- Metal eye of a folding propeller blade. A loop of carbon tape is wound on it and cured, and it turns on a 7.96 mm steel bolt.
- Datum: the middle plane between two cheeks, which stand at z = ±5.
- On the upper cheek lies a toothed washer 0.7 mm thick. Its four radial teeth are 0.5 mm high and 0.5 mm wide at the crest, with 45° flanks, between radii 6.5 and 9.3. They stand every 90°, at 45° to the length of the open blade. The blade must click into them without play.
- On the lower cheek stand two disc springs, 20 mm across with 10.2 mm bores, 1.9 mm high together. They need a seat and a guide.
- To unclick, the blade moves 0.4 mm toward the springs.
- Outward pull 3 kN; spring force up to 240 N.
- Outdoors. 2,000 a year.

The tape needs a smooth drum between two flanges, so the piece is a spool. The barrel is 11 mm across and 5.3 mm long; 3 kN on it gives 3,000 / (11 × 5.3) = 51 MPa in the loop's seat.

The upper flange is 19 mm across and 1.2 mm thick. Four V notches, 0.65 mm deep, take the teeth on their flanks, with 0.1 mm left between the faces, so the click has no play. The lower flange, 20.8 mm across and 0.8 mm thick, seats the whole spring.

Below it a 10 mm nose guides the springs' bores. The nose stops 0.55 mm above the cheek, more than the 0.4 mm that the blade must move.

I turn it from stainless 420, mill the notches and harden it, since bolt and teeth both rub on it. The 8 mm bore is ground after hardening, because heat treatment distorts it and only 0.04 mm of play is wanted on the bolt.

The model, in CadQuery:

```python
"""Root bush."""

import cadquery as cq

LEAD_IN = 0.3
HUB_GAP = 10
PIVOT_D = 8
SPRING_H = 0.95
CAM_T = 0.7
CAM_LIFT = 0.4
CAM_GAP = 0.1
TEETH = 4
TOOTH_PHASE = 45
TOOTH_LAND = 0.5
NOTCH_DEPTH = CAM_LIFT + TOOTH_LAND / 2
ROOT_BUSH_D, ROOT_FLANGE_D, ROOT_FLANGE_T, ROOT_SEAT_T, ROOT_NOSE_D = 11, 19, 1.2, 0.8, 10
ROOT_FLOAT = 0.55  # how far the blade can lift before the bush's nose meets the cheek
ROOT_FACE_Z, ROOT_SEAT_Z, ROOT_NOSE_Z = HUB_GAP / 2 - CAM_T - CAM_GAP, 2 * SPRING_H - HUB_GAP / 2, ROOT_FLOAT - HUB_GAP / 2
BOSS_R = 10.4


def make_root_bush():
    """A spool; z = 0 is the middle plane between the cheeks, and x runs along the blade. The tape is wound on its barrel, one flange has the notches, and the other seats the springs, which its nose guides."""
    bore, nose, barrel, flange = PIVOT_D / 2, ROOT_NOSE_D / 2, ROOT_BUSH_D / 2, ROOT_FLANGE_D / 2
    low, high = ROOT_SEAT_Z + ROOT_SEAT_T, ROOT_FACE_Z - ROOT_FLANGE_T
    bush = (
        cq.Workplane("XZ")
        .polyline([
            (bore + LEAD_IN, ROOT_NOSE_Z), (nose - LEAD_IN, ROOT_NOSE_Z), (nose, ROOT_NOSE_Z + LEAD_IN),
            (nose, ROOT_SEAT_Z), (BOSS_R, ROOT_SEAT_Z), (BOSS_R, low),
            (barrel, low), (barrel, high), (flange, high), (flange, ROOT_FACE_Z),
            (bore + LEAD_IN, ROOT_FACE_Z), (bore, ROOT_FACE_Z - LEAD_IN), (bore, ROOT_NOSE_Z + LEAD_IN),
        ])
        .close()
        .revolve(360, (0, 0, 0), (0, 1, 0))
    )
    notch = (
        cq.Workplane("YZ")
        .polyline([(0, ROOT_FACE_Z - NOTCH_DEPTH), (NOTCH_DEPTH, ROOT_FACE_Z), (-NOTCH_DEPTH, ROOT_FACE_Z)])
        .close()
        .extrude(ROOT_FLANGE_D, both=True)
    )
    for k in range(TEETH // 2):
        bush = bush.cut(notch.rotate((0, 0, 0), (0, 0, 1), TOOTH_PHASE + k * 360 / TEETH))
    return bush


result = make_root_bush()
```
